Air jets leave a small vacuum ejector through two closed chambers, and their noise must be cut there. Two of these parts share each chamber.

Datum: the chamber's centre in plan.
- Chamber: 36 mm wide, 60 mm long, 17.5 mm deep, corner radius 6.5 mm, closed by a flat plate.
- Two 9 mm jets enter through one end wall, 10.5 mm either side of the centre line. Two 12 mm exits lie straight opposite.
- Flow: up to 550 L/min a chamber. Back pressure should stay near 2 kPa, or the ejector loses suction.
- No jet may have a straight path to its exit.
- The parts must not shift or rattle on a moving robot.
- 1,200 a year.

Each jet needs something soft in its line and an open way round it. I use open-cell polyurethane foam, one pad along each side wall. A pad is 12.5 mm thick in plan, so it covers from 5.5 to 18 mm off the centre line, and the 9 mm jet, from 6 to 15 mm, meets foam across its whole width.

Between the pads stays a way 11 mm wide. At 550 L/min through 11 × 17.5 mm the air runs at about 48 m/s, a dynamic pressure near 1.4 kPa, so the 2 kPa looks within reach but has to be tested. The pad's ends are cut at 45 degrees to turn the jet into that way and out again. The outer corners follow the chamber's radius.

The foam is 20 mm high in a 17.5 mm chamber, so the closing plate squeezes it and it cannot rattle. Sideways only friction would keep a pad out of the way between the two, so each pad is also glued into the chamber. The outline is flat, and a laser cuts it from 20 mm sheet without a tool.

The part in build123d (millimetres):

```python
"""Silencer. Open-cell polyurethane foam along one side of the chamber. Its 45 degree ends turn the jet into the way between two pads."""

from build123d import *

SILENCER_W = 36
SILENCER_L = 60
SILENCER_R = 6.5
FOAM_T, FOAM_WAY = 20, 11  # the two foam pads in each chamber stand in the line of the jets, and leave a way between them
SILENCER_ROOM = (SILENCER_W, SILENCER_L, SILENCER_R)

thick = (SILENCER_W - FOAM_WAY) / 2
with BuildPart() as pad:
    with BuildSketch():
        RectangleRounded(*SILENCER_ROOM)
        with Locations(((SILENCER_W - thick) / 2, 0)):
            Trapezoid(SILENCER_L, thick, 45, rotation=90, mode=Mode.INTERSECT)
    extrude(amount=FOAM_T)

result = pad.part
```
